Design the pedestal that joins a small robot arm to the top plate of its vehicle; 100 a year.

Heights are from the plate, and angles are seen from above. The plate has four M6 threads on a 110 mm circle at 45, 135, 225 and 315 degrees. On the same circle stand two 6 mm locating pins, a round one at 0 and a diamond one at 180 degrees, up to 7 mm high. In the circle's middle the plate has a 30 mm hole, lined with a rubber bush, for the arm's leads.

The first joint comes as a finished module, lowered in from above. Its 80 mm flange must rest 61.5 mm up. Below the flange it has a barrel 64.96 mm across, then a narrower tail with plugs and leads, ending 50 mm below the flange. Six M3 screws on a 72 mm circle, at 0, 60 degrees and so on, reach 8.5 mm below the flange. A 3 mm dowel at 210 degrees reaches 4 mm.

The arm tilts the foot with up to 54 N m. Keep within a 140 mm circle. It stands in view.

A round flange with a hollow barrel does the job, and all of it can be turned from thick 6061 tube.

The flange is 124 mm across and 8 mm thick, with four 6.6 mm holes and two reamed 6 mm holes for the pins. The barrel is 88 mm outside and 80 inside. At 54 N m that thin wall sees about 2.5 MPa. The wide bore is there for the leads, which have to bend beside the module's tail.

At the top the bore closes to a 65 mm seat, 9 mm deep. It centres the module's barrel and gives the six M3 threads their full length. A reamed 3 mm hole clocks the module.

At the root the barrel widens in a cone to 96 mm. That still leaves 2 mm beside the 10 mm heads of the M6 screws. The holes are drilled, reamed and tapped in a jig. The foot is powder coated white, with seat, pin holes, threads, the two clamped faces, under the module's flange and on the plate, and the spots under the four M6 heads masked, since a coat there would spoil the fits and settle under the screws' load.

CAD program (FreeCAD, mm):

```python
"""Arm foot."""

import math
import FreeCAD as App
import Part
from FreeCAD import Vector

LEAD = 0.5  # lead-in chamfer
CLEAR = {2.5: 2.9, 3: 3.4, 4: 4.5, 5: 5.5, 6: 6.6}
J1_FACE = 95
FOOT_D, FOOT_T, FOOT_BOLTS, BARREL_D, FOOT_BORE = 124, 8, 110, 88, 80
TOOL_DOWEL = 6
LOCATOR_D = TOOL_DOWEL
SIZE_20 = {"length": 30, "bolts": 72, "screw": 3, "ring_t": 9, "can_d": 65}
CLOCK_ANGLE = 150
DOWEL_D = 3
CAN_FLANGE = 3.5
DOWN, UP = Vector(0, 0, -1), Vector(0, 0, 1)


def polar(d, angles, z=0):
    return [Vector(d / 2 * math.cos(math.radians(a)), d / 2 * math.sin(math.radians(a)), z) for a in angles]


def half_section(points):
    """The face that a turned piece is revolved from; points are (diameter, z)."""
    corners = [Vector(d / 2, 0, z) for d, z in points]
    return Part.Face(Part.makePolygon(corners + corners[:1]))


def drill(d, depth, places):
    return [Part.makeCylinder(d / 2, depth, p, DOWN) for p in places]


FOOT_TOP = J1_FACE - SIZE_20["length"] - CAN_FLANGE
FOOT_SCREWS = drill(CLEAR[6], FOOT_T, polar(FOOT_BOLTS, (45, 135, 225, 315), FOOT_T))
FOOT_DOWELS = drill(LOCATOR_D, FOOT_T, polar(FOOT_BOLTS, (0, 180), FOOT_T))
RING_THREADS = drill(SIZE_20["screw"], SIZE_20["ring_t"], polar(SIZE_20["bolts"], range(0, 360, 60), FOOT_TOP))
# The joint faces down, so its clock angle runs the other way round
RING_DOWEL = drill(DOWEL_D, 5, polar(SIZE_20["bolts"], [-CLOCK_ANGLE], FOOT_TOP))


def foot_profile():
    seat, ring_z = SIZE_20["can_d"], FOOT_TOP - SIZE_20["ring_t"]
    outside = [(FOOT_D, 0), (FOOT_D, FOOT_T - 1), (FOOT_D - 2, FOOT_T), (BARREL_D + 8, FOOT_T), (BARREL_D, FOOT_T + 14), (BARREL_D, FOOT_TOP - LEAD), (BARREL_D - 2 * LEAD, FOOT_TOP)]
    inside = [(FOOT_BORE, 0), (FOOT_BORE, ring_z), (seat, ring_z), (seat, FOOT_TOP - LEAD), (seat + 2 * LEAD, FOOT_TOP)]
    return outside + inside[::-1]


foot = half_section(foot_profile()).revolve(Vector(0, 0, 0), UP, 360)
result = foot.cut(FOOT_SCREWS + FOOT_DOWELS + RING_THREADS + RING_DOWEL)
Part.show(result)
```
